- Carries a 50 mm joint drive at its open end and passes the load to the limb behind it. Used in a robot's arms and neck.
- Datum: drive axis; z = 0 at the open end, with the drive toward -z.
- Drive: 50 mm across, and with its cap up to 64.7 mm long.
- At the open end: a ring with a 57 mm bore slips 10 mm over the cage. It has six M3 countersunk holes, pointing inward, at z = -5, evenly spaced from the x axis.
- At the other end: a flat pad at z = -76, with holes for four M4 screws on a 26 mm circle, at 45° to the x axis.
- Cable plugs about 14 mm wide reach the drive from opposite sides, either along x or along y, at about z = -43 to -63.
- Four M3 cable mounts at z = -23, 38° to either side of the x axis.
- Peak loads: 30 N·m twist, 38 N·m bending.
- 50 a year.

A tube round the drive carries bending and twist with little weight, and the plugs need openings in it. So it is a cup turned from 6061-T6, with windows milled through.

The outside is 56.96 mm to slip into the ring, and the bore is 51 mm, which leaves a 3 mm wall. The floor is 7 mm thick, for the four M4 threads, and starts at z = -69, 4.3 mm behind the longest drive. The windows run from z = -22 to -64. One pair is 16 mm wide and the other 28, so plugs enter either way. Smaller slots open the tapered end.

Four pillars about 20 mm wide remain. A twist of 30 N·m puts 30 / (4 × 0.027) = 278 N on each. Over 42 mm, held at both ends, that bends it with about 29 MPa. The cable mounts' threads sit in these pillars.

The part in CadQuery (millimetres):

```python
"""Drive cage. A windowed cup round a small drive, whose face is z = 0."""

import math
import cadquery as cq

LEAD_IN = 0.4
SLIP = 0.04

SMALL_D = 50
CAGE_MOUNT = (38, -23)
CAGE_D, CAGE_L, CAGE_RING_D, CAGE_CIRCLE, CAGE_SCREWS = 57, 76, 63, 26, 6


def polar(radius, angle):
    return radius * math.cos(math.radians(angle)), radius * math.sin(math.radians(angle))


def radial(radius, angle, z):
    """A place on a cylinder about z, looking outward."""
    return cq.Plane(origin=(*polar(radius, angle), z), xDir=(0, 0, 1), normal=(*polar(1, angle), 0))


CAGE_SPOTS = [radial(CAGE_RING_D / 2, k * 360 / CAGE_SCREWS, -5) for k in range(CAGE_SCREWS)]
CAGE_MOUNTS = [radial(CAGE_RING_D / 2, middle + side * CAGE_MOUNT[0], CAGE_MOUNT[1]) for middle in (0, 180) for side in (1, -1)]

inner = (SMALL_D + 1) / 2
outer = (CAGE_D - SLIP) / 2

part = (
    cq.Workplane("XZ")
    .polyline([
        (inner + LEAD_IN, 0),
        (outer - LEAD_IN, 0),
        (outer, -LEAD_IN),
        (outer, 10 - CAGE_L),
        (22, -CAGE_L),
        (0, -CAGE_L),
        (0, 7 - CAGE_L),
        (22, 7 - CAGE_L),
        (inner, 11 - CAGE_L),
        (inner, -LEAD_IN),
    ])
    .close()
    .revolve(360, (0, 0, 0), (0, 1, 0))
)

# Windows through both walls
part = part.cut(cq.Workplane("XY").box(2 * CAGE_D, 16, 42).edges("|X").fillet(3.5).translate((0, 0, -43)))
part = part.cut(cq.Workplane("XY").box(28, 2 * CAGE_D, 42).edges("|Y").fillet(3.5).translate((0, 0, -43)))

# Slots in the rim of the floor
slot = (
    cq.Workplane("XY")
    .box(CAGE_D - 19, 16, 5.6)
    .edges("|X")
    .fillet(2.7)
    .translate(((CAGE_D + 19) / 2, 0, -70.2))
)
for angle in (0, 90, 180, 270):
    part = part.cut(slot.rotate((0, 0, 0), (0, 0, 1), angle))

# Radial screw holes
for plane in CAGE_SPOTS + CAGE_MOUNTS:
    part = part.cut(cq.Workplane(plane).circle(1.5).extrude(-7))

# Screw holes in the floor
part = part.cut(
    cq.Workplane("XY", origin=(0, 0, -CAGE_L))
    .polarArray(CAGE_CIRCLE / 2, 45, 360, 4)
    .circle(2)
    .extrude(7)
)

result = part
```
